Before its clamp screws are tightened, a round mount flange has to be moved finely across the face of a steel plate. This part anchors the M6 × 30 screw that both pulls and pushes the flange. The flange is Ø92 and 14 mm thick, and has a radial M6 thread at mid-thickness, 7 mm from the plate. A thin nut, 3 mm high, works on the screw between flange and anchor. The plate has two M5 threads, 59 mm from the flange's axis and 19 mm either side of the screw. A second screw at right angles shifts the flange up to 0.75 mm sideways, and this one must follow. Mount and mandrel weigh about 13 kg; allow 1000 N for a screw turned by hand. Each head has four, so 48 are made a year.

The screw's head bears on the outside of the block and pulls the flange toward it; the nut bears on the inside and pushes it away. So the block is a plain bridge with one cross hole, milled from C45 flat bar and blackened.

Its inner face lies 51 mm from the axis. That is 5 mm off the flange: 3 for the nut and 2 to move in. The cross hole is 7.5 mm, which gives the M6 screw the 0.75 mm it needs to follow a side shift.

The block is 56 mm long, 16 mm through along the screw and 18 mm off the plate, so the M6 head at 7 mm sits wholly on metal. Two sunk M5 screws hold it. A 1000 N pull at 7 mm makes 7 N m; with the block tipping on an edge 8 mm away, that is about 440 N a screw, which an M5 takes easily. The four edges that stand out from the plate have 3 mm chamfers.

CAD program (build123d, mm):

```python
"""Jack block."""

import math
from dataclasses import dataclass
from build123d import *

PX = (1, 0, 0)
NZ = (0, 0, -1)
SIDES = (-1, 1)
CLEARANCE = {3: 3.4, 4: 4.5, 5: 5.5, 6: 6.6, 8: 9, 10: 11, 12: 13.5}
COUNTERBORE = {5: 9.5, 6: 11, 8: 14.5}
POINT = 0.3  # a drill's point, in diameters
FLANGE_T = 14
JACK_R, JACK_L, JACK_T, JACK_BOLTS, JACK_SINK, JACK_X = (51, 67), 56, 18, 38, 5.5, -FLANGE_T / 2
JACK_HOLE = 7.5  # round each M6 screw of mount and jack, so that the mount can be set 0.75 each way


@dataclass(frozen=True)
class Holes:
    """Like holes that go in at `places` along one way. `d` and `depth` are those of the drill's full diameter."""
    places: list
    along: tuple
    d: float
    depth: float
    through: bool = False
    flat: bool = False
    thread: tuple = None  # major diameter, pitch, depth
    fit: tuple = None  # reamed, bored or ground: diameter, depth
    sunk: tuple = None  # counterbore: diameter, depth
    lead: float = 0
    root: float = 0  # radius at the floor of the widest step

    def steps(self):
        return sorted([(s[0], s[-1]) for s in (self.sunk, self.thread, self.fit) if s] + [(self.d, self.depth)], reverse=True)


def drilled(d, places, along, depth, **more):
    return Holes(places, along, d, depth, **more)


def clear(m, places, along, depth, sink=0):
    return Holes(places, along, CLEARANCE[m], depth, through=True, sunk=(COUNTERBORE[m], sink) if sink else None)


def section(outside, inside=()):
    """Half section of a turned piece about X. Corners are (x, diameter) or (x, diameter, chamfer), front to rear."""
    inner = broken(inside, -1) or [(outside[0][0], 0), (outside[-1][0], 0)]
    corners = [(x, d / 2) for x, d in broken(outside, 1) + inner[::-1]]
    return Face(Wire.make_polygon([c for k, c in enumerate(corners) if c != corners[k - 1]]))


def broken(corners, side):
    """The corners with their chamfers drawn in; side is 1 outside and -1 in a bore."""
    out = []
    for k, (x, d, *edge) in enumerate(corners):
        if not edge:
            out.append((x, d))
        elif k + 1 < len(corners) and corners[k + 1][0] > x:
            out += [(x, d - 2 * side * edge[0]), (x + edge[0], d)]
        else:
            out += [(x - edge[0], d), (x, d - 2 * side * edge[0])]
    return out


def drill(*tables):
    """Cuts the holes into the part that is being built."""
    for holes in tables:
        corners, reached = [], 0
        for d, depth in holes.steps():
            if depth > reached:
                corners, reached = corners + [(reached, d), (depth, d)], depth
        if holes.lead:
            corners[0] = (0, corners[0][1] + 2 * holes.lead)
            corners.insert(1, (holes.lead, corners[1][1]))
        if not (holes.through or holes.flat):
            corners.append((reached + POINT * holes.d, 0))
        half = section(corners)
        if holes.root:
            d, depth = holes.steps()[0]
            half = half.fillet_2d(holes.root, half.vertices().sort_by_distance((depth, d / 2))[:1])
        room = Solid.revolve(half, 360, Axis.X).rotate(Axis.Y, -90)
        add([room.moved(Plane(p, z_dir=holes.along).location) for p in holes.places], mode=Mode.SUBTRACT)


def radial(angle):
    """Outward from a mandrel's axis, at an angle from the top toward the near side."""
    return (0, round(-math.sin(math.radians(angle)), 9), round(math.cos(math.radians(angle)), 9))


def polar(x, r, angle, z=0):
    return (x, r * radial(angle)[1], z + r * radial(angle)[2])


def block(x, y, z, mode=Mode.ADD):
    """A box between two values of x, of y and of z."""
    with Locations((sum(x) / 2, sum(y) / 2, sum(z) / 2)):
        Box(x[1] - x[0], y[1] - y[0], z[1] - z[0], mode=mode)


def both(half):
    return (-half, half)


def jack_bolts(x, angle, z=0):
    return [tuple(Vector(polar(x, sum(JACK_R) / 2, angle, z)) + Vector(radial(angle + 90)) * (s * JACK_BOLTS / 2)) for s in SIDES]


JACK_CHAMFER = 3
JACK_HOLES = [clear(5, jack_bolts(-JACK_T, 0), PX, JACK_T, JACK_SINK), drilled(JACK_HOLE, [(JACK_X, 0, JACK_R[1])], NZ, JACK_R[1] - JACK_R[0], through=True)]

with BuildPart() as part:
    block((-JACK_T, 0), both(JACK_L / 2), JACK_R)
    chamfer(part.edges().filter_by(Axis.X), JACK_CHAMFER)
    drill(*JACK_HOLES)

result = part.part
```
